One person without tools must be able to open the back of a cabinet, through an opening 808 mm wide and 1420 mm high between flush steel posts. From the middle of the sill, two 6 mm pins stand at ±284 mm, 11 mm behind the outer face, with shoulders 3 mm high and tips 10 mm high, and tabs on the posts stop the cover 20 mm behind that face; its two latches, each with a 19 mm barrel and an 8 mm peg 60 mm below, sit at ±324 mm and 1341 mm up. Warm air has to pass about 1000 mm above the sill while drips stay out, an earth strap and a switch magnet go on the inside, and 100 covers are needed a year.

I make the cover as a shallow tray in 1.5 mm DC01, 804 × 1413 mm, punched flat, folded and powder-coated. It weighs about 14 kg, which one person can lift, and 3 mm sheet would double that. Folds 20 mm deep stiffen all four sides, and the upright ones land on the posts' tabs. All four stop short of the corners, so no corner has to be welded.

Two 7 mm holes in the lower fold drop over the pins. The pins reach 7 mm above their shoulders, but the gap at the head is only 4 mm. The panel therefore can't jump off while it is upright. It has to be tipped out first and then lifted.

Fourteen louvres in two columns, centred 1000 mm above the sill, let air through. Their hoods open downward, so drips run past. Each latch has a 19.3 mm hole for its barrel and an 8.3 mm hole for the peg that keeps it from turning.

The part in build123d (millimetres):

```python
"""Wide rear panel. Its origin is the middle of the sill, in the outer face; seen from outside, x runs to the right, y up and z outward."""

from functools import cache
from build123d import *

WIDTH, DEPTH, HEIGHT = 1540, 960, 2000
BENCH_W, BENCH_D, BENCH_H, BENCH_T = 928, 800, 1117, 20
POST = 60
RAIL_H = 100
FRAME_Z = 118
ROOF_T = 2
FRAME_TOP = HEIGHT - ROOF_T
SILL_Z, LINTEL_Z = FRAME_Z + RAIL_H, FRAME_TOP - RAIL_H
UNDER_BENCH = BENCH_H - BENCH_T
BENCH_RAIL_Z = UNDER_BENCH - RAIL_H
WAIST_Z = 1187
SERVICE_Z = 378
SWITCH_WINDOW = 96
MIDDLE_X = BENCH_W - POST
LEFT_BAY = MIDDLE_X - POST
RIGHT_BAY = WIDTH - POST - BENCH_W
SIDE_BAY, BENCH_BAY = DEPTH - 2 * POST, BENCH_D - POST
SHEET = 1.5
TRAY = 20
GAP = 2
SILL_GAP = 3
HEAD_GAP = 4
PIN_IN = 120
PIN_DEPTH = 11
LATCH_DROP = 79
LATCH_IN = 80
LATCH_THREAD = 19
LATCH_PEG = 60
LOUVRE_L, LOUVRE_W, LOUVRE_H, LOUVRE_ROWS, LOUVRE_PITCH, LOUVRE_APART = 90, 22, 9, 7, 83.5, 168
VENT_Z = 705
UP = (0, 0, 1)
LEFT = (-1, 0, 0)
RIGHT = (1, 0, 0)
FRONT = (0, -1, 0)
BACK = (0, 1, 0)
HANGING = (Align.CENTER, Align.CENTER, Align.MAX)


def at(point, z=UP, x=None):
    """A place whose z axis points along z."""
    return Plane(origin=point, z_dir=z, x_dir=x or (BACK if abs(z[0]) == 1 else RIGHT)).location


def span(length):
    return -length / 2, length / 2


def about(centres, points):
    return [(cx + x, cy + y) for cx, cy in centres for x, y in points]


def level(points, z, way=UP):
    """Places at one height, for holes and for what goes into them."""
    return [at((x, y, z), way) for x, y in points]


OPENINGS = {
    "Bench front panel": (LEFT_BAY, BENCH_RAIL_Z - SILL_Z, [at((BENCH_W / 2, -BENCH_D, SILL_Z), FRONT)]),
    "Bench side panel": (BENCH_BAY, BENCH_RAIL_Z - SILL_Z, [at((BENCH_W, -BENCH_BAY / 2, SILL_Z), RIGHT), at((0, -BENCH_BAY / 2, SILL_Z), LEFT, FRONT)]),
    "Upper side panel": (SIDE_BAY, LINTEL_Z - WAIST_Z - RAIL_H, [at((WIDTH, DEPTH / 2, WAIST_Z + RAIL_H), RIGHT), at((0, DEPTH / 2, WAIST_Z + RAIL_H), LEFT, FRONT)]),
    "Pump panel": (SIDE_BAY, WAIST_Z - SILL_Z, [at((0, DEPTH / 2, SILL_Z), LEFT, FRONT)]),
    "Wide rear panel": (LEFT_BAY, LINTEL_Z - SERVICE_Z - RAIL_H, [at((BENCH_W / 2, DEPTH, SERVICE_Z + RAIL_H), BACK, LEFT)]),
    "Narrow rear panel": (RIGHT_BAY, LINTEL_Z - SERVICE_Z - RAIL_H, [at((BENCH_W + RIGHT_BAY / 2, DEPTH, SERVICE_Z + RAIL_H), BACK, LEFT)]),
}
VENTS = {"Pump panel": VENT_Z - SILL_Z, "Wide rear panel": 1000, "Narrow rear panel": 340}  # louvres over the sill


def outline(points, plane=Plane.XZ):
    with BuildSketch(plane) as sketch:
        with BuildLine():
            Polyline(*points, close=True)
        make_face()
    return sketch.sketch


def drill(places, d, depth):
    """Holes that go in against each place's z."""
    with Locations(*places):
        Cylinder(d / 2, depth, align=HANGING, mode=Mode.SUBTRACT)


def channel(width, depth, t, plane):
    """The section of a folded U with its back on the plane's x axis and its legs toward -y; inside radius t."""
    with BuildSketch(plane) as section:
        RectangleRounded(width, 2 * depth, 2 * t, align=(Align.CENTER, Align.MAX))
        with Locations((0, -t)):
            RectangleRounded(width - 2 * t, 2 * depth, t, align=(Align.CENTER, Align.MAX), mode=Mode.SUBTRACT)
        Rectangle(width, depth, align=(Align.CENTER, Align.MAX), mode=Mode.INTERSECT)
    return section.sketch


def tray(xs, ys, depth=TRAY, t=SHEET):
    """A sheet with its face on z = 0 and four edges folded toward -z; the corners stay open."""
    middle, w, h = (sum(xs) / 2, sum(ys) / 2, 0), xs[1] - xs[0], ys[1] - ys[0]
    extrude(channel(w, depth, t, Plane(middle, RIGHT, FRONT)), h / 2 - 2 * t, both=True)
    extrude(channel(h, depth, t, Plane(middle, BACK, RIGHT)), w / 2 - 2 * t, both=True)


@cache
def louvre_hood():
    with BuildPart() as hood:
        extrude(outline([(-LOUVRE_W / 2, 0), (LOUVRE_W / 2, 0), (-LOUVRE_W / 2, LOUVRE_H)], Plane.YZ), LOUVRE_L / 2, both=True)
        ridge = LOUVRE_L / 2 - LOUVRE_H
        extrude(outline([(-LOUVRE_L / 2, 0), (LOUVRE_L / 2, 0), (ridge, LOUVRE_H), (-ridge, LOUVRE_H)]), LOUVRE_W, both=True, mode=Mode.INTERSECT)
    return hood.part


def louvres(x, y):
    """Two columns of punched louvres that open downward."""
    hood = louvre_hood()
    for z, mode in ((0, Mode.ADD), (-SHEET, Mode.SUBTRACT)):
        with Locations((x, y, z)), GridLocations(LOUVRE_APART, LOUVRE_PITCH, 2, LOUVRE_ROWS):
            add(hood, mode=mode)


def latch_holes(points):
    drill(level(points, 0), LATCH_THREAD + 0.3, SHEET)
    drill(level(about(points, [(0, -LATCH_PEG)]), 0), 8.3, SHEET)


name = "Wide rear panel"
window = None

w, h, _ = OPENINGS[name]
with BuildPart() as panel:
    tray(span(w - 2 * GAP), (SILL_GAP, h - HEAD_GAP))
    latch_holes([(x, h - LATCH_DROP) for x in span(w - 2 * LATCH_IN)])
    drill([at((x, SILL_GAP, -PIN_DEPTH), FRONT) for x in span(w - 2 * PIN_IN)], 7, SHEET)
    if name in VENTS:
        louvres(0, VENTS[name])
    if window:
        drill(level([window], 0), SWITCH_WINDOW, SHEET)

result = panel.part
```
